The front of a show drone's gun-shaped ornament is a separate dummy barrel, with no bore. It plugs into a blind square hole, 8.3 mm wide and 14.5 mm deep, in the body's front face, and must stay upright there because it carries a sight-like fin on top. The body reaches 258 mm back from that face, and the whole ornament should measure 300 to 400 mm. The rod carries only its own weight and light knocks in handling, outdoors and dry. Thirty are needed a year.

Being solid, the rod has no bore at all, and a thin one stays light anyway. It reaches 103 mm ahead of the body's face, for 361 mm overall.

The spigot is 8 mm square and 14 mm long. The square keeps the fin from turning without a pin, but it goes in four ways, so the fin has to be set on top before gluing. The hole leaves 0.15 mm on each side and 0.5 mm at the end for glue.

A collar 12 mm across and 12 mm long covers the joint. From there the rod tapers from 9 mm to 7 mm, thickest at the root, where a knock on the tip bends it most. It ends in a 10 mm tip. The fin is 3 mm thick and stands 14 mm above the axis.

PA12, powder-printed lying on its side, puts the layers along the rod, so a knock doesn't pull them apart.

CAD program (build123d, mm):

```python
"""Inert gun rod. Solid; the origin is on the body's front face."""

from build123d import *

ROD_D = 7
ROD_START = 122
ROD_END = 225
ROD_SPIGOT = 14
ROD_TIP_D, ROD_TIP_L, ROD_ROOT_D, ROD_SQUARE = 10, 28, 9, 8

length = ROD_END - ROD_START
with BuildPart() as rod:
    with BuildSketch():
        Polygon((0, 0), (length, 0), (length, ROD_TIP_D / 2 - 1), (length - 1, ROD_TIP_D / 2), (length - ROD_TIP_L + 2, ROD_TIP_D / 2), (length - ROD_TIP_L, ROD_D / 2),
                (14, ROD_ROOT_D / 2), (12, ROD_TIP_D / 2 + 1), (0, ROD_TIP_D / 2 + 1), align=None)
    revolve(axis=Axis.X)
    with BuildSketch(Plane.YZ):
        Rectangle(ROD_SQUARE, ROD_SQUARE)
    extrude(amount=-ROD_SPIGOT)
    with BuildSketch(Plane.XZ):
        Polygon((22, 0), (40, 0), (38, 14), (33, 14), align=None)
    extrude(amount=1.5, both=True)

result = rod.part
```
